The hose outlet of a flood vehicle has a shelf on which couplings are parked. Take the vehicle's centre line and the front of an upright back plate as datums. A 32 mm round rail runs round the shelf, its axis 502 mm to each side and 187 mm forward, with corners of 70 mm radius. The hose must run on the rail's crown, which stands 3 mm above the shelf. Loose pegs with 13.6 mm stems stand 119 and 435 mm to each side, 160 mm forward. Posts for the hose rollers are welded on between 2 and 42 mm forward, and out to 489.5 mm; a snag lifts those of one lane with 3 kN and draws them forward with about as much, at the upper roller's axis, 69 mm above the shelf. Water runs off the hose. 30 a year.

The plate fills the space inside the rail and is welded to the rail and the back plate. With its top 3 mm below the crown, its lower edge meets the tube 12.5 mm inside the rail's axis. That sets the outline: 979 mm wide, 174.5 mm deep, with 57.5 mm corner radii.

I laser-cut it from 3 mm S355. The posts stand close to the back plate, so the lifting force has a short lever: 3 kN × 22 mm is 66 N m. The forward pull has a longer one and tips the posts with 3 kN × 69 mm, or 207 N m, so the plate bends locally at their feet. The stronger steel helps there; a pull test, upward and forward at once, has to confirm it.

The four peg holes are 14.4 mm, 0.8 mm over the stems, so only the sockets welded on below guide the pegs. Three slots of 110 × 18 mm lie at the middle, forward of the posts.

The part in CadQuery (millimetres):

```python
"""Shelf plate, its lower face on z = 0. Forward is -y, and the front of the back plate lies at y = -8."""

from math import sqrt
import cadquery as cq

SIDES = (-1, 1)
SKIN_T = 2
LANE_X = 277
SHELF_Z = 673
SHELF_T = 3
SHELF_BACK_T = 6
SHELF_X = 502
SHELF_Y = -195
SHELF_CORNER = 70
SHELF_RAIL_D = 32
SHELF_RAIL_Z = SHELF_Z + 3 - SHELF_RAIL_D / 2  # the rail stands above the plate, so that the hose runs on the round tube
SHELF_ROOT = -SKIN_T - SHELF_BACK_T
PEG_DX = 158
PEG_Y = -168
SOCKET_D = 18
SOCKET_WALL = 2
PEG_PLAY = 0.4

PEGS = [(s * LANE_X + k * PEG_DX, PEG_Y) for s in SIDES for k in SIDES]

inset = sqrt((SHELF_RAIL_D / 2) ** 2 - (SHELF_Z - SHELF_T - SHELF_RAIL_Z) ** 2)  # its lower edge meets the inside of the rail
x, y, r = SHELF_X - inset, SHELF_Y + inset, SHELF_CORNER - inset

result = (
    cq.Workplane("XY", origin=(0, y, 0))
    .box(2 * x, SHELF_ROOT - y, SHELF_T, centered=(True, False, False))
    .edges("|Z").edges("<Y").fillet(r)
    .faces(">Z").workplane(origin=(0, 0, 0))
    .pushPoints(PEGS)
    .hole(SOCKET_D - 2 * SOCKET_WALL + PEG_PLAY)
    .faces(">Z").workplane(origin=(0, 0, 0))
    .pushPoints([(0, -75), (0, -115), (0, -155)])
    .slot2D(110, 18)
    .cutThruAll()
)
```
